Background: a spice tin has seven cups, and each gets its own small spoon. The spoons are stored loose on a tray above the cups.

- The spoon scoops roughly half a teaspoon from a cup 62.7 mm wide and 47.6 mm deep inside, and reaches its bottom with the fingers still outside.
- Seven lie on a round tray 196 mm across inside, about a 24 mm knob. The tray has 19 mm of headroom, and one spoon may lie partly on another.
- Digging into caked spice puts 5 N on the tip, and the spoon mustn't bend for good.
- It touches food, salt and wet hands, and has no sharp edge.
- 420,000 are needed a year, at the lowest cost that meets this.

At 116 mm long, the spoon stands 68 mm out of a 48 mm cup, enough to hold. The bowl is 26 mm wide, so it turns freely inside.

It is 304 stainless, blanked from strip. One stroke forms bowl, neck and handle, so the whole spoon has one thickness and a smooth, shallow bowl. Tumbling rounds the edges.

The neck sets the thickness. It is 4.8 mm wide and 45 mm from the tip. In 1.2 mm sheet, 5 N gives 5 × 45 / (4.8 × 1.2² / 6) = 195 MPa, just below the 205 MPa at which annealed 304 yields. Sheet of 1.0 mm would see 281 MPa and bend. So the spoon is fit for spice but not for prising.

The handle widens to about 14 mm for the fingers. Its domed section and four flutes, up to 0.5 mm deep, stiffen it.

Lying face down, the spoon is 17 mm high, which leaves 2 mm for one that rests on its neighbour.

The part in CadQuery (millimetres):

```python
"""Spoon."""

from math import hypot
import cadquery as cq

SPOON_T = 1.2  # the neck bears a 5 N dig into caked spice
SPOON_L, SPOON_BOX = 116, 25  # length, and the height that holds the whole spoon
SPOON_ROWS = [  # along, height of the back, spread of the flutes, radius across, depth of the flutes
    (-3, -2.6, 12, 14, 0), (4, 5.7, 12, 14, 0), (12, 12.2, 12, 15, 0), (20, 15.7, 12, 16, 0), (28, 16.5, 11, 17, 0),
    (36, 14.8, 8, 18, 0), (44, 11.5, 5, 18, 0), (52, 9.8, 4, 18, 0), (63, 9, 4, 18, 0.1), (75, 8.2, 4.8, 18, 0.2),
    (87, 7.2, 5.6, 18, 0.35), (99, 5.7, 6.4, 17, 0.45), (109, 3.7, 7, 15, 0.5), (119, 0.5, 7.6, 14, 0.5)]
BOWL_OUTLINE = [(0, 0), (2, 5.2), (7, 10), (17, 13), (26, 12), (33, 7.6)]
BOWL_EXIT = (0.75, -0.66)  # the way the outline leaves the bowl for the neck
NECK, SHOULDER = (45, 2.4), (106, 7.2)  # the handle's narrowest and widest places
END_RADIUS, END_FILLET = 12, 3


def spoon_form(depth, base=-2 * SPOON_BOX):
    """All that lies between base and a face depth under the spoon's back: domed across, with four flutes that fan out along the handle."""
    sections = []
    for i, (x, z, spread, radius, flute) in enumerate(SPOON_ROWS):
        before, after = SPOON_ROWS[max(i - 1, 0)], SPOON_ROWS[min(i + 1, len(SPOON_ROWS) - 1)]
        slope = (after[1] - before[1]) / (after[0] - before[0])
        across = [spread * k / 4 for k in range(-6, 7)]
        points = [(y, z - y * y / (2 * radius) - flute * (k % 2) - depth * hypot(1, slope, y / radius)) for k, y in enumerate(across)]
        section = (
            cq.Workplane("YZ", origin=(x, 0, 0))
            .spline(points, parameters=list(range(len(points))))
            .lineTo(across[-1], base)
            .lineTo(across[0], base)
            .close()
        )
        sections.append(section.val())
    return cq.Workplane(obj=cq.Solid.makeLoft(sections))


def spoon_outline():
    handle = (SHOULDER[0] - NECK[0], SHOULDER[1] - NECK[1])
    outline = (
        cq.Workplane("XY", origin=(0, 0, -SPOON_BOX))
        .spline(BOWL_OUTLINE, tangents=[(0, 1), BOWL_EXIT], scale=False)
        .spline([NECK], tangents=[BOWL_EXIT, handle], includeCurrent=True)
        .lineTo(*SHOULDER)
        .radiusArc((SPOON_L, 0), END_RADIUS)
        .mirrorX()
    )
    # clean joins the splines of bowl and neck into one smooth edge
    face = cq.Face.makeFromWires(outline.val()).clean().Faces()[0]
    end = [v for v in face.Vertices() if v.X > SHOULDER[0] - 1]  # the tip and both shoulders
    return cq.Workplane(obj=face.fillet2D(END_FILLET, end))


spoon = (
    spoon_outline()
    .extrude(2 * SPOON_BOX)
    .intersect(spoon_form(0))
    .cut(spoon_form(SPOON_T))
)

result = spoon
```
